The legs of a drone's camera yoke are each made of two flat plates. A piece between them, high in each leg, keeps them apart; in one leg it also holds the upper end of the tilt servo.

Datum: midway between the servo's two upper screws, on the leg's outer face.
- Plates: inner faces 10.5 mm either side; 2 mm thick. An M2.5 x 8 screw comes through each, 5.1 mm above the datum and 6 mm in from the outer face (8 mm in the leg without a servo).
- Servo: two M3 x 10 screws, 10 mm apart, through a 2.5 mm flange on the outer face. Its case passes into the leg below and can come up to 3.4 mm under the datum when the belt is set.
- The leg is 14 mm deep from its outer face.
- Load: 70 N along the leg when the servo stalls.
- One pattern for both legs, 240 a year.

A plain block meets all of this, so it should cost little more than a saw cut, three drilled holes and their threads. It is acetal bar, 21 mm across to fill the gap between the plates and 11.5 mm deep, cut 12 mm long. That is no stock section, so the bar is first milled to it in long lengths.

The servo's case fixes the lower end, 3.4 mm under the screw line. That leaves 1.9 mm of material below the M3 holes, while the length above gives room for the cross hole.

Three holes go right through. One runs from plate to plate and takes an M2.5 screw from each side, 6 mm deep. Two run from the outer face for the servo, where the screws reach 7.5 mm in. The directions cross, but the holes lie 5.1 mm apart in height, so 2.3 mm of plastic stays between them.

At 35 N a screw, threads in the acetal are enough, and no inserts are needed. In the leg without a servo the two M3 holes stay empty, which is cheaper than a second pattern.

The part in CadQuery (millimetres):

```python
"""Spacer block.

x runs outward from its inner face, y from midway between the plates, and z up from the yoke's roll axis.
The brief's datum lies at (11.5, 0, -44.6).
"""

import cadquery as cq

TILT_DROP = 108
YOKE_GAP = 21
BLOCK_T = 11.5
BLOCK_HOLE = 5.5
SPACER_BLOCK_H = 12
SPACER_SCREW = -39.5
SERVO = (40, 20, 36)
SERVO_HOLES = (48, 10)
SERVO_SHAFT = 10
SERVO_HOLE = 4.2  # on M3 screws the tilt servo shifts 0.6 each way, which sets the belt
BELT_CENTRES = 49.4
TILT_SERVO_Z = -TILT_DROP + BELT_CENTRES - SERVO_SHAFT
SPACER_BLOCK_Z = TILT_SERVO_Z + SERVO[0] / 2 + (SERVO_HOLE - 3) / 2
low = SPACER_BLOCK_Z
height = SPACER_BLOCK_H
plate_screws = [SPACER_SCREW]
servo_z = TILT_SERVO_Z + SERVO_HOLES[0] / 2

plate_holes = (
    cq.Workplane("XZ")
    .pushPoints([(BLOCK_HOLE, z) for z in plate_screws])
    .circle(1.25)
    .extrude(YOKE_GAP, both=True)
)
servo_holes = (
    cq.Workplane("YZ")
    .pushPoints([(s * SERVO_HOLES[1] / 2, servo_z) for s in (-1, 1)])
    .circle(1.5)
    .extrude(2 * BLOCK_T, both=True)
)
block = (
    cq.Workplane("XY", origin=(0, 0, low))
    .box(BLOCK_T, YOKE_GAP, height, centered=(False, True, False))
    .cut(plate_holes)
    .cut(servo_holes)
)

result = block
```
